A toy excavator's house turns on top of a truck's bed, and something fixed to the bed must carry it. The bed is 44 mm wide with edges rounded to 1.5 mm, and the swivel axis stands on its centre line. An 11.5 mm wooden pin rises along that axis from a shoulder on the bed and passes through this piece into the house above. The house's underside is flat. The outstretched arm tips the house to one side, whichever way it points, so the support should reach far out. Fingers will get under the turning house: a 12 mm finger must have room there. The faces stay dry and indoors. The toy sells 2,000 a year.

The arm can point anywhere, so the support is round and as wide as the bed allows. The bed's flat top is 41 mm wide, and a 40 mm disc leaves half a millimetre on each side. The house tips onto the disc's rim, 19.5 mm from the axis.

It is 13 mm thick, which lets a 12 mm finger pass under the house and not be nipped.

I turn it from beech, drill it and glue it to the bed. The bore is 11.6 mm, only 0.1 mm over the pin, so the pin centres the disc while the glue sets. The rims are chamfered by 0.5 mm, which keeps a sharp edge from scraping the house's underside.

The part in OpenSCAD (millimetres):

```openscad
// Turntable.

$fn = 96;

GLUE_GAP = 0.1;  // on the diameter of a glued pin
PIN_CHAMFER = 0.5;
TURNTABLE_D = 40;
TURNTABLE_H = 13;
SWIVEL_JOURNAL = 11.5;
TURNTABLE_BORE = SWIVEL_JOURNAL + GLUE_GAP;  // the pin centres the disc while its glue sets

eps = 0.01;

module rod(diameter, length) {
    r = diameter / 2;
    rotate_extrude()
        polygon([
            [0, 0],
            [r - PIN_CHAMFER, 0],
            [r, PIN_CHAMFER],
            [r, length - PIN_CHAMFER],
            [r - PIN_CHAMFER, length],
            [0, length]
        ]);
}

module disc() {
    difference() {
        rod(TURNTABLE_D, TURNTABLE_H);
        translate([0, 0, -eps])
            cylinder(d = TURNTABLE_BORE, h = TURNTABLE_H + 2 * eps);
    }
}

disc();
```
